Two neighbouring rockers of a diesel engine share one fixed shaft, and nothing yet stops them from wandering toward each other and off their valves. Design what keeps them apart.

The shaft is 17.96 mm in diameter. With both rockers in place, 49 mm is free between their faces. Their hubs are 28 mm across, bored for the shaft, and rock through about 11° at 750 strokes a minute. They must never be pinched, cold or hot. The shaft has no oil hole in this stretch. Below it, the head of a cylinder head bolt rises to 26.7 mm from the shaft's axis.

The side load is only what makes a rocker drift, a few newtons. Oil splashes everywhere under the rocker cover, and parts run some 80 °C above the cold engine. The rockers are slid onto the shaft from one end. An engine has one such gap, so 200 a year.

With a few newtons of side load, a plain sleeve on the shaft does the job. It is turned from aluminium 6061, which cuts fast and needs no coating in oil.

Length is the size that matters. At 48.6 mm it leaves 0.4 mm of the 49 mm gap free, so the rockers swing without being pinched but stay over their valves. Aluminium grows more than the steel shaft, but over 80 °C that takes only 48.6 × 0.000011 × 80 = 0.04 mm of the play.

The bore is 18.2 mm, 0.24 mm over the shaft. The sleeve slides on by hand and may turn with either rocker; it needs no fixing, since the rockers hold it in place.

Outside it measures 22 mm. The wall of 1.9 mm gives each end a flat ring that bears on the rocker's 28 mm hub, and the sleeve stays 15.7 mm clear of the bolt head below.

The part in build123d (millimetres):

```python
"""Rocker spacer."""

from functools import cache
from build123d import *

ADD = Mode.ADD
CYLINDER_PITCH = 115
VALVE_OFFSET = 24
ROCKER_W = 18
ROCKER_SHAFT_D = 18
SPACER_L = CYLINDER_PITCH - 2 * VALVE_OFFSET - ROCKER_W - 0.4
WAYS = {"+X": (1, 0, 0), "-X": (-1, 0, 0), "+Y": (0, 1, 0), "-Y": (0, -1, 0), "+Z": (0, 0, 1), "-Z": (0, 0, -1)}


def across(axis, level):
    return {"X": Plane.YZ.offset(level), "Y": Plane.XZ.offset(-level), "Z": Plane.XY.offset(level)}[axis]


def disc(d, at=(0, 0)):
    return Face(Wire.make_circle(d / 2, Plane((*at, 0))))


def pierced(sketch, openings):
    return Face(sketch.outer_wire(), [opening.outer_wire() for opening in openings])


def prism(axis, start, end, *sketches, mode=ADD):
    extrude([across(axis, min(start, end)) * sketch for sketch in sketches], abs(end - start), dir=WAYS["+" + axis], mode=mode)


@cache
def make_ring(bore, d, length):
    """A plain ring round the Z axis, from z = 0 up."""
    with BuildPart() as ring:
        prism("Z", 0, length, pierced(disc(d), [disc(bore)]))
    return ring.part


result = make_ring(ROCKER_SHAFT_D + 0.2, 22, SPACER_L)
```
